- Job: closes the cathode end of a clear buffer tank, holds one fixing for the electrode and guides the lid.
- Datum: middle of the bottom edge; sideways distances all run to the same side.
- Fits between side walls 264 mm apart and stands on a floor.
- Buffer up to 61 mm, at up to 60 °C.
- The lid, 6 mm thick, rests at 73 mm. Its slot, 36 x 8 mm with round ends, lies over this wall, centred 101 mm to the side.
- If the lid is turned half round, the slot is centred at 115 mm instead. The lid must then stop at least 12 mm above its seat, before its contacts touch.
- A cemented bush with an 8.8 mm spigot passes through at 98 mm to the side, 65 mm up.
- 400 a year.

The wall is a 264 x 73 mm plate of 6 mm acrylic, routed, so that it cements to its neighbours and stays clear.

A tab on the top edge does the guiding. It is 26 mm wide, centred at 101 mm, and rises 14 mm above the rim. In the right slot, whose ends are round, it has 3.6 mm of play at each end, down to 0.6 mm at its roots, and 1 mm on each face, and stands 8 mm proud of the lid. A reversed slot starts at 97 mm while the tab starts at 88 mm, so 9 mm of the tab lands under the plate. The lid then stops 14 mm up, 2 mm before the limit.

The tab's top corners have a 5 mm radius to find the slot, and its roots a 3 mm radius that a cutter can leave.

The bush's hole is 9 mm, which leaves 0.1 mm all round for cement. Its lower edge is at 60.5 mm, just below full buffer, so that joint has to seal.

CAD program (CadQuery, mm):

```python
"""End wall."""

import cadquery as cq

SHEET = 6
INNER_W = 264
WALL_H = 73
TAB_Y = (101, 115)  # black end, red end: unlike, so that a reversed lid stops on the tabs before the plugs touch
TAB_W, TAB_H, TAB_R, TAB_ROOT_R = 26, 87, 5, 3
CLAMP_Y = (98, 95)
CLAMP_H = 65
BUSH_D = 9
ON_EDGE = (True, False, False)
tab_y = TAB_Y[0]
clamp_y = CLAMP_Y[0]

tab = cq.Workplane("XY", origin=(-tab_y, 0, 0)).box(TAB_W, TAB_H, SHEET, centered=ON_EDGE)
tab_root = cq.selectors.BoxSelector(
    (-tab_y - TAB_W / 2 - 1, WALL_H - 1, -1),
    (-tab_y + TAB_W / 2 + 1, WALL_H + 1, SHEET + 1),
)

result = (
    cq.Workplane("XY")
    .box(INNER_W, WALL_H, SHEET, centered=ON_EDGE)
    .union(tab)
    .edges("|Z").edges(">Y").fillet(TAB_R)
    .edges("|Z").edges(tab_root).fillet(TAB_ROOT_R)
    .faces(">Z").workplane(origin=(0, 0, 0))
    .moveTo(-clamp_y, CLAMP_H)
    .hole(BUSH_D)
)
```
